- Three of these hang a laminated motor core under an aluminium carriage.
- The core is 36 mm wide. Each bar slides into a T slot across its back: neck 7.2 mm wide through lips 2 mm thick, then a head space 11.2 mm wide and 3.2 mm high. All the slot's corners are rounded to 0.3 mm.
- The core's back must be drawn tight against the carriage.
- Two M4 screws come down from the carriage, 10 mm each side of the core's middle, and reach 4.4 mm below its back.
- Magnets pull the core down with about 700 N in all; peak thrust is 250 N along the travel, across the bars.
- The bar is sealed in by resin later and cannot be replaced.
- Quantity: 1,500 a year.

Each bar carries 700 / 3 = 233 N of pull, plus the screws' clamping force, through a short thread. About 4.2 mm of screw engages, so I choose mild steel over aluminium and mill it from bright bar.

The section is a T. The head is 11 wide and 3 high, with 0.2 mm of play for sliding in. Its four long edges have a 0.4 mm chamfer: left sharp, the upper two would meet the slot's rounded corners and hold the shoulders about 0.08 mm off the lips. The bar bears on 1.2 mm of flat lip each side over the full 36 mm, so the magnetic pull adds only 233 / 86 = 2.7 MPa there.

The neck is 7 wide but 1.8 high, 0.2 short of the core's back. The screws therefore clamp the lips against the carriage; a flush neck could touch first and leave the core loose.

Both M4 holes run right through, which makes tapping simple. But resin can creep into them from below, so while it is poured, two M4 x 5 set screws coated with release agent fill the threads. Turned down onto the slot's floor, 5.2 mm below the core's back, they hold the bar up against the lips and end level with its neck; a 7 mm cap head would drop into the slot and hold nothing. They come out once the resin has set, and the threads are degreased. The bar is blackened.

CAD program (CadQuery, mm):

```python
"""Key bar. A T bar along y; its shoulders, z = 0, bear under the lips of the yoke."""

import cadquery as cq

LAMINATION_T = 0.5
LAMINATIONS = 72
KEY_SCREW_Y = 10
KEY_NECK_W, KEY_HEAD_W, KEY_HEAD_H, KEY_LIP, KEY_PLAY = 7, 11, 3, 2, 0.2
KEY_CHAMFER = 0.4  # clears the 0.3 radii in the slot's corners
STACK = LAMINATIONS * LAMINATION_T
SIDES = (-1, 1)

bar = (
    cq.Workplane("XY")
    .box(KEY_HEAD_W, STACK, KEY_HEAD_H, centered=(True, True, False))
    .translate((0, 0, -KEY_HEAD_H))
    .edges("|Y")
    .chamfer(KEY_CHAMFER)
)
neck = cq.Workplane("XY").box(
    KEY_NECK_W, STACK, KEY_LIP - KEY_PLAY, centered=(True, True, False)
)
screws = (
    cq.Workplane("XY")
    .pushPoints([(0, s * KEY_SCREW_Y) for s in SIDES])
    .circle(4 / 2)  # M4; set screws fill the threads while the resin is poured
    .extrude(2 * KEY_HEAD_H, both=True)
)

result = bar.union(neck).cut(screws)
```
